- Joins a mower's plastic blade disc to its motor shaft.
- Datum: spindle axis, blade underside at z 0, in mm.
- Shaft: 8 in diameter with a flat 3.2 from its axis, from z 5 up to a shoulder at z 19; M4 thread in its end.
- Disc: centre 3 thick with its top at z 7, bore 16.1, three 4.4 holes on radius 16, screwed from below.
- Fixed guard: at z 25 above the hub, sloping down to z 16 at radius 37; four screw heads on radius 19 hang down to z 20.9.
- Torque 0.45 N m at peak, 2,200 rpm; 12 N out of balance if a blade is lost.
- Wet grass and sap; the disc comes off for service.
- 60,000 a year.

The shaft's flat is small, so the torque presses hard on it: 450 N mm over a 2.4 mm half width and 14 mm of length peaks at about 17 MPa. Aluminium holds that for good, while plastic would creep and let the disc rattle. Casting gives the stepped shape with little waste, and only the bore and the threaded holes are machined.

The hub runs from z 4.5 to 19. The shaft ends 0.5 mm inside it, so a screw and washer in the shaft's end clamp the hub against the shoulder. The bore is broached with its flat, with 0.04 mm of play on the radius, which keeps the disc true and still lets the hub come off.

A flange 42 mm wide and 5 thick seats the disc at z 7. Below it a 15.9 mm spigot centres the disc, so its three M4 screws only clamp. They thread into the full 5 mm of the flange.

The part in build123d (millimetres):

```python
"""Blade hub."""

import math
from build123d import *

DRAFT = 1
DISC_SCREW_R = 16
HUB_Z = 7


def tan(degrees):
    return math.tan(math.radians(degrees))


def polar(r, degrees):
    return r * math.cos(math.radians(degrees)), r * math.sin(math.radians(degrees))


def oblong(w, length, r=0, x=0, y=0):
    return [(x + i * w / 2, y + j * length / 2, r) for i, j in ((-1, -1), (1, -1), (1, 1), (-1, 1))]


def outline(corners, z=0, inset=0, shift=0):
    """A closed wire of lines and arcs through corners (x, y, radius), set in by inset and shifted along Y."""
    if sum(a[0] * b[1] - a[1] * b[0] for a, b in zip(corners, corners[1:] + corners[:1])) < 0:
        corners = corners[::-1]
    points, runs = [Vector(c[0], c[1] + shift, z) for c in corners], []
    for k, p in enumerate(points):
        a, b = (p - points[k - 1]).normalized(), (points[(k + 1) % len(points)] - p).normalized()
        turn = math.atan2(a.cross(b).Z, a.dot(b))
        p += Vector(-a.Y - b.Y, a.X + b.X) * (inset / (1 + a.dot(b)))
        r = max(corners[k][2] - inset * math.copysign(1, turn), 0.3) if corners[k][2] else 0
        reach, rise = r * math.tan(abs(turn) / 2), r / math.cos(turn / 2) - r
        runs.append((p - a * reach, p + (b - a).normalized() * rise, p + b * reach) if r else (p,))
    edges = []
    for run, ahead in zip(runs, runs[1:] + runs[:1]):
        edges += [Edge.make_three_point_arc(*run)] if len(run) > 1 else []
        edges += [Edge.make_line(run[-1], ahead[0])] if (run[-1] - ahead[0]).length > 1e-6 else []
    return Wire(edges)


def prism(corners, z0, z1, inset=0):
    return Solid.extrude(Face(outline(corners, z0, inset)), (0, 0, z1 - z0))


def turned(profile, x=0, y=0):
    """A profile (r, z), with a radius at a corner where wanted, revolved about Z."""
    return Pos(x, y) * Solid.revolve(Plane.XZ * Face(outline([(*p, 0)[:3] for p in profile])), 360, Axis.Z)


def post(x, y, z0, z1, d, draft=DRAFT):
    """A round post, d across at its tip z1 and thicker toward its root z0."""
    return turned([(0, z0), (d / 2 + abs(z1 - z0) * tan(draft), z0), (d / 2, z1), (0, z1)], x, y)


def cut(shapes):
    add(shapes, mode=Mode.SUBTRACT)


DISC_SCREWS = [polar(DISC_SCREW_R, 60 + 120 * k) for k in range(3)]
SPINDLE_D, SPINDLE_FLAT, HUB_PLAY, HUB_ENDS, HUB_FLANGE = 8, 3.2, 0.04, (4.5, 19), (42, 5)


def hub_casting():
    (low, high), (d, t) = HUB_ENDS, HUB_FLANGE
    with BuildPart() as hub:
        with BuildSketch(Plane.XZ):
            Polygon((3.3, low), (7.8, low), (7.95, HUB_Z), (d / 2, HUB_Z), (d / 2 - 0.3, HUB_Z + t), (8.9, HUB_Z + t), (8, HUB_Z + t + 0.9), (7.7, high), (2.95, high), align=None)
        revolve(axis=Axis.Z)
    return hub.part


with BuildPart() as hub:
    add(hub_casting())
    cut(post(0, 0, 0, 25, SPINDLE_D + 2 * HUB_PLAY, 0) - prism(oblong(4, 10, 0, SPINDLE_FLAT + HUB_PLAY + 2), -1, 26))
    with Locations(*[(x, y, HUB_Z + HUB_FLANGE[1]) for x, y in DISC_SCREWS]):
        Hole(2)  # M4

result = hub.part
```
